An RF power sensor lives in a milled aluminium box, and we need its cover, 600 a year. It has to close the box electrically at 13.56 MHz and its harmonics, and come off for adjusting a trimmer.

From the middle of the box's open face: the rim is 72 mm in x by 66 mm in y outside, and the pocket 56 x 44 mm. Threaded M3 holes, 7 mm deep, are at (±32, −27) and (±32, 7). A flange of the chassis hangs 22.9 mm above the rim from y = 14 outward, so no screwdriver gets in there, and the cover must slide out sideways beneath it. The panel that carries this flange lies flat against the box's side at y = 33 and runs on past the rim. No load beyond handling; dry indoor air.

A flat cover is enough, because the box's rim is already broad: 8 mm in x and 11 mm in y. I cut it by laser from 2 mm 5052 sheet to 72 x 65.5 mm, which is the box's full outline but for 0.5 mm on the side of the chassis panel. Being flat, it slides out under the flange without catching. At the full 66 mm its edge at y = 33 would have no gap to that panel, and an edge cut 0.2 mm too far out would use up all the play in the holes. So that edge stops at y = 32.5, and the lid still covers 10.5 mm of the rim there.

Contact matters more than strength. The aluminium stays bare, because an anodised surface would insulate the seam.

Four 3.4 mm holes meet the threaded ones with 0.2 mm a side. Because none can lie under the flange, 25.5 mm of the lid beyond y = 7 has no screw, so I prefer 2 mm to thinner sheet, which would lift there more easily. The thickness also suits a standard M3 x 8 screw: 6 mm goes into the 7 mm thread, so it clamps before it bottoms.

The model, in CadQuery:

```python
"""Sensor lid."""

import cadquery as cq

SHEET = 2
CLEAR = {3: 3.4, 4: 4.5, 5: 5.5}
BOX = (72, 66, 38)
EDGE_GAP = 0.5  # to the chassis panel at y = 33
LID_SCREWS = [(x, y) for x in (-32, 32) for y in (-27, 7)]

result = (
    cq.Workplane("XY", origin=(0, -EDGE_GAP / 2, 0))  # only the edge at the panel comes in
    .box(BOX[0], BOX[1] - EDGE_GAP, SHEET, centered=(True, True, False))
    .faces(">Z")
    .workplane(origin=(0, 0, 0))
    .pushPoints(LID_SCREWS)
    .hole(CLEAR[3])
)
```
